- Closes a pinion's pocket in a gripper body, supports the pinion pin's outer end and keeps the pinion in.
- Depths from the body's rear face: the seat is 26 mm across, with a shoulder at 3.1. A retaining ring groove, 1.3 wide, ends at 2.1.
- The pin is 3 mm across, on the seat's axis, and starts at 1.6. It carries 186 N sideways, shared with the body.
- The pinion's outer face is at 4.0, and needs about 0.1 of float.
- Two 7.95 mm rods slide past, 14.5 to either side of the pin, with their axes at 7.0.
- Dry indoor use with some oil mist. 500 a year.

Between ring groove and shoulder there is 1 mm, so the rim is a disc 1 mm thick and 25.95 mm across. It could not be much thicker inward: the rods pass about 0.3 mm from its edge.

The pin needs more length than that. A 10 mm boss in the middle, clear of both rods, makes the cover 1.8 mm high there. It ends 0.1 mm from the pinion, so it also keeps the pinion in place. About half of the 186 N comes to the cover. Over some 1.5 x 3 mm of hole that is roughly 20 MPa.

The hole is 0.03 mm over the pin, so the cover drops on by hand. Rim, boss and hole are turned in one chucking, which keeps the pin true to the seat. Free-cutting steel, blackened, is enough.

CAD program (build123d, mm):

```python
"""Gear cover. Its outer face lies at z = 0, 2.1 below the body's rear face; Z points into the body, toward the pinion."""

import math
from build123d import *

WIDTH = 57
LEAD_IN = 0.3
SMALL_LEAD_IN = 0.2
REAR = WIDTH / 2
DRILL_POINT = 118
GUIDE_Y = 21.5
PINION_WIDTH, PINION_FLOAT = 6, 0.1
PIN_D = 3
PIN_PLAY = 0.03
COVER_D, COVER_PLAY, COVER_THICK, COVER_BOSS_D, COVER_DEPTH = 26, 0.05, 1, 10, 2.1
COVER_HEIGHT = REAR - COVER_DEPTH - (GUIDE_Y + PINION_WIDTH / 2 + PINION_FLOAT)
ON_BASE = (Align.CENTER, Align.CENTER, Align.MIN)


def point_length(d):
    return d / 2 / math.tan(math.radians(DRILL_POINT / 2))


def hole(*steps, mouth=0.0, point=False):
    """A stepped hole down from z = 0: steps of (diameter, depth), a 45 degree mouth, a flat floor or a drill point."""
    outline, top = [(0, 0)], mouth
    if mouth:
        outline.append((steps[0][0] / 2 + mouth, 0))
    for d, depth in steps:
        outline += [(d / 2, -top), (d / 2, -depth)]
        top = depth
    outline.append((0, -top - (point_length(steps[-1][0]) if point else 0)))
    with BuildPart() as cutter:
        with BuildSketch(Plane.XZ):
            Polygon(*outline[::-1], align=None)
        revolve(axis=Axis.Z)
    return cutter.part


# Carries the pin's outer end; its boss keeps the pinion in place
with BuildPart() as cover:
    Cylinder((COVER_D - COVER_PLAY) / 2, COVER_THICK, align=ON_BASE)
    Cylinder(COVER_BOSS_D / 2, COVER_HEIGHT, align=ON_BASE)
    chamfer(cover.edges().filter_by(GeomType.CIRCLE).filter_by(lambda e: e.radius > COVER_BOSS_D).sort_by(Axis.Z)[-1], SMALL_LEAD_IN)
    with Locations((0, 0, COVER_HEIGHT)):
        add(hole((PIN_D + PIN_PLAY, COVER_HEIGHT), mouth=LEAD_IN), mode=Mode.SUBTRACT)

result = cover.part
```
